This is the turning base of a small rover arm: it sits on the base servo and carries the shoulder servo. Datum: the base axis z and the base servo's horn face, z = 0, in mm.

- Base horn: 20 across, M3 threads 7 to each side of the axis.
- Support bearing: inner ring 25 bore, 28.8 outside, z -5.5 to 1.5. Its fixed housing, 48 across, also ends at 1.5.
- Shoulder axis: square to z, at z = 45.5. The shoulder horn's face lies in the plane of the base axis, and the upper arm swings directly beyond it.
- Shoulder servo: case 40.4 x 20, shaft 10.1 from its outer end. Its ears' front face is 14 behind the horn's face; four screws on 49.5 x 10.
- Loads: 3.2 N m from either servo when stalled, and sideways knocks.
- One a year.

Two servos at right angles make an awkward shape to machine but an easy one to print, and only one is needed. PETG is tough enough for knocks.

A spigot, 24.7 mm across, goes into the support bearing, where epoxy fills the 0.15 mm gap around it, and a 28 mm step rests on its inner ring. The bearing thus shares the tilting load with the base servo. The spigot is hollow, so the horn sits inside it, and two M3 screws clamp it through 7 mm of plastic. The 80 mm disc starts at z = 2, 0.5 mm clear of the fixed housing.

The shoulder servo bolts behind an upright cheek, 10 mm thick. That leaves 4 mm to the swinging upper arm. The cheek has a window for the case and four pilot holes.

Sideways knocks would bend the cheek at its root, so its sides widen toward the disc. Two gussets, 5 mm thick, stand behind it, one on each side of the servo.

CAD program (FreeCAD, mm):

```python
"""Foot. z is the base axis, with the servo's horn on z = 0; x is the shoulder's way."""

import FreeCAD as App
import Part
from FreeCAD import Vector
from math import cos, radians, sin

BASE_BEARING = (25, 37, 7)
SERVO_CASE = (40.4, 20)
SERVO_AXIS = 10.1
SERVO_HOLES = [(x, y) for x in (-34.85, 14.65) for y in (-5, 5)]
HORN_H = 14
HORN_D = 20
HORN_SCREW = 7
FOOT_D, FOOT_BACK, FOOT_GRIP, FOOT_CHEEK_T, FOOT_SLOPE, SHOULDER_OUT = 80, 2, 7, 10, 20, 45.5
UPPER_ARM_R = 20
ARM_BLEND = 2.5  # on the rear edges of the cheek's sides and top
PRINT_PLAY = 0.3
X = Vector(1, 0, 0)
Y = Vector(0, 1, 0)
Z = Vector(0, 0, 1)


def polar(r, angle):
    return r * cos(radians(angle)), r * sin(radians(angle))


def disc(d, z0, z1, at=(0, 0)):
    return Part.makeCylinder(d / 2, z1 - z0, Vector(*at, z0))


def holes(d, places, z0, z1):
    return [disc(d, z0, z1, place) for place in places]


def slab(xs, ys, zs):
    """A box between pairs of coordinates."""
    size = [b - a for a, b in (xs, ys, zs)]
    return Part.makeBox(*size, Vector(xs[0], ys[0], zs[0]))


def servo_window(z0, z1):
    """Window and pilot holes for a standard servo whose axis is z."""
    window = slab((SERVO_AXIS - SERVO_CASE[0] - 0.3, SERVO_AXIS + 0.3), (-SERVO_CASE[1] / 2 - 0.3, SERVO_CASE[1] / 2 + 0.3), (z0, z1))
    return Part.makeCompound([window] + holes(2.3, SERVO_HOLES, 0, 8))


SHOULDER_SERVO = App.Placement(Vector(-HORN_H, 0, SHOULDER_OUT), App.Rotation(Z, -Y, X, "ZXY"))

r, nose = FOOT_D / 2, UPPER_ARM_R
foot = disc(FOOT_D, FOOT_BACK, FOOT_GRIP)

side, rise = polar(nose + 0.5, FOOT_SLOPE)
points = [
    Vector(-HORN_H, -side, SHOULDER_OUT + rise),
    Vector(-HORN_H, 4 - r, FOOT_GRIP),
    Vector(-HORN_H, r - 4, FOOT_GRIP),
    Vector(-HORN_H, side, SHOULDER_OUT + rise),
]
top = Part.Arc(points[-1], Vector(-HORN_H, 0, SHOULDER_OUT + nose + 0.5), points[0]).toShape()
sides = [Part.makeLine(a, b) for a, b in zip(points, points[1:])]
cheek = Part.Face(Part.Wire(sides + [top])).extrude(X * FOOT_CHEEK_T)
foot = foot.fuse(cheek).removeSplitter()
rear = [e for e in foot.Edges if e.CenterOfMass.z > FOOT_GRIP + 1 and abs(e.CenterOfMass.x + HORN_H) < 0.1]
foot = foot.makeFillet(ARM_BLEND, rear)

added = []
for s in (-1, 1):  # gussets beside the servo
    y = s * 17 - 2.5
    corners = [(-HORN_H, FOOT_GRIP), (-HORN_H, SHOULDER_OUT - 8), (-HORN_H - 18, FOOT_GRIP)]
    gusset = Part.makePolygon([Vector(x, y, z) for x, z in corners + corners[:1]])
    added.append(Part.Face(gusset).extrude(Y * 5))
added.append(disc(BASE_BEARING[0] + 3, FOOT_BACK - 0.5, FOOT_BACK))
added.append(disc(BASE_BEARING[0] - PRINT_PLAY, -5, FOOT_BACK))
foot = foot.multiFuse(added).removeSplitter()

foot = foot.cut(disc(HORN_D + 0.4, -5, 0))
for hole in holes(3.4, [(0, -HORN_SCREW), (0, HORN_SCREW)], 0, FOOT_GRIP):
    foot = foot.cut(hole)
foot = foot.cut(servo_window(0, FOOT_CHEEK_T).transformed(SHOULDER_SERVO.toMatrix()))

result = foot.removeSplitter()
Part.show(result)
```
